When the clamp of a telescopic mast is opened, the upper stage must not fall on the operator's hand. It weighs 46 N. The piece at its foot has to prevent that, and also keep the stage centred while it slides 241 mm.

The stage is a tube, 38 outside and 32 inside as drawn. Take its lower end as z = 0, up positive. Two M4 set screws can reach you through its wall at z 13, on opposite sides. Round it stands the outer tube, bore 41, anodised. You have 24 mm below z = 0 before a cable window begins.

Coiled cords, 26.5 across, must slide through the middle without catching. A sudden stop of the robot presses the piece sideways with about 100 N. Some concrete dust gets in; nobody will grease it. We need 200 a year.

Sliding dry on anodised aluminium points to acetal, turned from bar.

Below the tube, a head 40.7 across and 20 long runs in the 41 mm bore. The 100 N spreads over the 13 mm of it that the ring grooves leave, at about 0.2 MPa. Above, a spigot of 31.75 × 26 enters the tube with 0.25 of play for the drawn bore. A 4.2 mm cross hole at z 13 takes both set screws as pegs.

Acetal alone slides too easily to hold 46 N, so two O-rings, 37 × 2.5, do the braking. Their grooves are 37 across and 3.3 wide, at −14 and −6. That leaves 2.0 mm for a 2.5 mm cord, a squeeze of 20%. I estimate 64 N of drag, to be tested.

The bore is 28, which leaves the spigot a wall of 1.9. Its mouths are chamfered, by 2.5 below and 0.8 above, so that the coils slip in.

The model, in OpenSCAD:

```openscad
// Mast guide.
// The coiled cords, 26.5 across when the mast is down, slide through its bore.

$fn = 96;

LEAD_IN = 0.5;
OUTER_D = 45;
OUTER_WALL = 2;
INNER_D = 38;
INNER_WALL = 3;
GUIDE_H = 20;
GUIDE_BORE = 28;
SPIGOT_H = 26;
SPIGOT_SCREW = 13;
DRAG_RING_D = 37;  // O-rings on the guide
DRAG_GROOVE_W = 3.3;
DRAG_RING_Z = [-14, -6];

OUTER_BORE_R = OUTER_D / 2 - OUTER_WALL;
GUIDE_R = OUTER_BORE_R - 0.15;
SPIGOT_D = INNER_D - 2 * INNER_WALL - 0.25;  // the bore is as drawn by the tube mill
GUIDE_MOUTHS = [2.5, 0.8];  // the mouths below and above
GUIDE_PEG_D = 4.2;
eps = 0.01;

// The section of the guide and its spigot, with a lead-in at every step
module guide_profile() {
    bore_r = GUIDE_BORE / 2;
    spigot_r = SPIGOT_D / 2;
    polygon([
        [bore_r, -GUIDE_H + GUIDE_MOUTHS[0]],
        [bore_r + GUIDE_MOUTHS[0], -GUIDE_H],
        [GUIDE_R - LEAD_IN, -GUIDE_H],
        [GUIDE_R, -GUIDE_H + LEAD_IN],
        [GUIDE_R, -LEAD_IN],
        [GUIDE_R - LEAD_IN, 0],
        [spigot_r, 0],
        [spigot_r, SPIGOT_H - LEAD_IN],
        [spigot_r - LEAD_IN, SPIGOT_H],
        [bore_r + GUIDE_MOUTHS[1], SPIGOT_H],
        [bore_r, SPIGOT_H - GUIDE_MOUTHS[1]]
    ]);
}

module mast_guide() {
    difference() {
        rotate_extrude()
            difference() {
                guide_profile();
                for (z = DRAG_RING_Z)
                    translate([DRAG_RING_D / 2, z - DRAG_GROOVE_W / 2])
                        square([OUTER_D, DRAG_GROOVE_W]);
            }
        // pegged by two set screws
        translate([0, 0, SPIGOT_SCREW])
            rotate([90, 0, 0])
                cylinder(d = GUIDE_PEG_D, h = SPIGOT_D + 2 * eps, center = true);
    }
}

mast_guide();
```
